- The face to which a robot arm's tools are bolted: ISO 9409-1-50-4-M6, with rim Ø63 h8, recess Ø31.5 H7, four M6 on Ø50 and a Ø6 pin hole on the same circle.
- Datum: the tool face; depths count from it into the arm.
- Wrist cup: bore Ø52, outside Ø66, rim at depth 10. Six radial holes for countersunk M3, at depth 13.7, 60° apart from the pin hole's angle.
- Screw heads on Ø40 inside the cup come up to depth 18.
- Load: a 5 kg tool, and 54 N m of torque at the wrist drive's peak.
- Dust and splashes must not get in through the face (IP54).
- 150 a year.

The standard fixes the front; the work lies in joining it to the cup in very little depth. The flange is turned from 6061 bar, then reamed and tapped.

Behind the 63 mm rim, which is 6.5 mm long, it widens to 66 mm to run flush with the cup. A 51.96 mm spigot enters the cup and centres it. The spigot ends at depth 17.5, which leaves 0.5 mm above the screw heads.

Six M3 screws from the side hold it, so no head disturbs the tool face. At 54 N m each takes 54 / (6 × 0.026) = 346 N, or 69 MPa on its 5 mm² stress area.

The spigot is hollowed to 38 mm, but the middle stays closed by a 4 mm web behind the 6 mm recess. That web keeps dust out without a plug. The M6 holes stop at 8.5 mm at full diameter, so that the 1.5 mm point of the 5 mm tapping drill ends within the spigot's metal. At the spigot's edge it stays 0.6 mm short of the joint with the cup. From holes 9.2 mm deep it would break into the joint there by 0.1 mm, and open a way in past the web. A bottoming tap then leaves 7 mm of full thread, and the torch mount's screws reach in 6 mm.

The part in FreeCAD (millimetres):

```python
"""Tool flange. Its face, at z = 0, is ISO 9409-1-50-4-M6: a tool centres on the rim, 63 h8, or in the recess, 31.5 H7."""

import FreeCAD as App
import Part
from FreeCAD import Vector


class Sizes(dict):
    """The named sizes of one part of the product."""

    def __getattr__(self, name):
        return self[name]


FLANGE_REACH = 102
FIT = 0.04
LEAD_IN = 0.5
SMALL = Sizes(out_z=20, disc_t=3, floor=5)  # axes 4 to 6
SMALL.disc_z = SMALL.out_z + SMALL.disc_t  # where the next link seats
SMALL.head_z = SMALL.disc_z + SMALL.floor  # where its screws bear
HEAD = Sizes(cross=-53)
FLANGE = Sizes(cup_d=66, bore_d=52, t=10, face=FLANGE_REACH + HEAD.cross, screw_z=35.3, d=63, rim=6, pilot_d=31.5, pcd=50, pin_d=6)  # ISO 9409-1-50-4-M6


def spun(points):
    """Revolves (radius, height) points about the z axis."""
    corners = [Vector(r, 0, z) for r, z in points]
    section = Part.Face(Part.makePolygon(corners + corners[:1]))
    return section.revolve(Vector(0, 0, 0), Vector(0, 0, 1), 360)


def sink(places, d, depth):
    """Holes down the z of each place."""
    hole = Part.makeCylinder(d / 2, depth, Vector(0, 0, 0), Vector(0, 0, -1))
    return [hole.transformed(place.toMatrix()) for place in places]


def circle(pcd, count, z=0, start=0):
    """Places on a bolt circle, facing along the z axis."""
    return [App.Placement(Vector(0, 0, 0), App.Rotation(Vector(0, 0, 1), start + 360 * k / count))
            * App.Placement(Vector(pcd / 2, 0, z), App.Rotation()) for k in range(count)]


def rim(d, count, z, start=0):
    """Places round a barrel, facing outward."""
    outward = App.Placement(Vector(0, 0, 0), App.Rotation(Vector(0, 1, 0), 90))
    return [place * outward for place in circle(d, count, z, start)]


f, c = FLANGE, LEAD_IN
spigot, low, pilot, edge = (f.bore_d - FIT) / 2, SMALL.head_z + 3.5 - f.face, f.pilot_d / 2, (f.d - FIT) / 2
flange = spun([(pilot + c, 0), (edge - c, 0), (edge, -c), (edge, -f.rim - c), (f.cup_d / 2, -f.rim - c), (f.cup_d / 2, -f.t), (spigot, -f.t), (spigot, low + c), (spigot - c, low),
               (spigot - 7, low), (spigot - 7, -f.t), (0, -f.t), (0, -6), (pilot, -6), (pilot, -c)])
holes = sink(circle(f.pcd, 4, 0, 45), 6, 8.5)  # the tapping drill's point goes 1.5 deeper, and must stay out of the joint with the cup
holes += sink(circle(f.pcd, 1), f.pin_d, 6)
holes += sink(rim(f.bore_d, 6, f.screw_z - f.face), 3, 8)
flange = flange.cut(holes)

result = flange
Part.show(result)
```
